When the drone flies into a branch, the ends of its arms get knocked as well as the propellers. Please design a bumper that closes the gap between the two motor plates of a pod and takes those knocks. It should need no fixings of its own.

From the pod's axis, a outward along the arm and n across:
- The plates are 23.2 mm apart and reach a ±19.5, n ±20, drawn in to n ±14.5 at the middle of their sides. On one side the upper plate has an ear there, out to n 25.5, and the side brace's clip under it comes in to n 16.5.
- The arm, 8 mm thick, enters from the inner side and ends at a 19.5.
- Four round posts, 5 mm in diameter, join the plates at a ±15.5, n ±15.5.

The pod is assembled by sliding your part over the arm's end, then closing the plates. It lives outdoors, in sun and dust. We use 800 a year.

A knock guard has to give and spring back, so it is TPU, in a UV-stabilised grade because of the sun. At 800 a year a simple injection mould pays.

The part is a C-shaped wall that follows the plates' outline, open on the inner side so that it slides over the arm. The posts run through its corners and the plates close it in above and below, so it can't escape and needs no screw. At the outer end it stands 2 mm proud of the plates, which puts rubber ahead of the arm's tip: 1.9 mm at the foot and about 1.5 at the top.

That difference is draft. All walls, inside and out, taper by 0.5° in the same direction, and the post holes widen with them from 5.06 mm. One mould half can therefore hold the whole form and the other stays flat. The gate goes on the underside, hidden against the lower plate.

The model, in CadQuery:

```python
"""Pod guard."""

from math import radians, tan
import cadquery as cq

ARM_T = 8
CORNER = 1.1  # radius of the outline's corners, as on the plates
POD_POST_L = 23
POD_SQUEEZE = 0.2
POD_GAP = POD_POST_L + POD_SQUEEZE
POD_A = 19.5
POD_N = 20
POD_WAIST = 14.5
POD_SCREW = 15.5
POD_POST_D = 5
GUARD_WALL = 1.8
DRAFT = 0.5


def square(pitch, x=0, y=0):
    return [(x + i * pitch / 2, y + j * pitch / 2) for i in (1, -1) for j in (1, -1)]


POD_SIDE = [(POD_A, POD_N - 2), (POD_A - 2, POD_N), (12, POD_N), (5, POD_WAIST), (-5, POD_WAIST), (-12, POD_N), (2 - POD_A, POD_N), (-POD_A, POD_N - 2)]
POD_HOLES = square(2 * POD_SCREW)


def across(side):
    """An outline from its half on +y."""
    return [*side, *[(x, -y) for x, y in reversed(side)]]


def guard_outlines():
    inner, slot = POD_A - GUARD_WALL, ARM_T / 2 + 0.1
    flank = [(inner, 11.2), (13.5, 11.2), (11.2, 13.5), (11.2, 17), (5.6, POD_WAIST - GUARD_WALL)]  # round a post and along the waist
    outside = across([(POD_A + 2, 7), (POD_A, 9), *POD_SIDE])
    room = across([(POD_A + 0.1, slot), (inner, slot), *flank, *[(-x, y) for x, y in reversed(flank)], (-inner, slot), (-POD_A - 2, slot)])
    return outside, room


outside, room = guard_outlines()
spread = POD_GAP * tan(radians(DRAFT))  # what the draft adds to an opening at the top

outline = cq.Sketch().polygon([*outside, outside[0]]).vertices().fillet(CORNER)
guard = cq.Workplane("XY").placeSketch(outline).extrude(POD_GAP, taper=DRAFT)

bottom = cq.Wire.makePolygon([cq.Vector(x, y, 0) for x, y in room], close=True)
top = bottom.offset2D(spread, "intersection")[0].moved(cq.Location((0, 0, POD_GAP)))
guard = guard.cut(cq.Workplane(obj=cq.Solid.makeLoft([bottom, top], True)))

post = cq.Solid.makeCone(POD_POST_D / 2 + 0.03, POD_POST_D / 2 + 0.03 + spread, POD_GAP)
posts = cq.Workplane("XY").pushPoints(POD_HOLES).eachpoint(lambda loc: post.moved(loc))

result = guard.cut(posts)
```
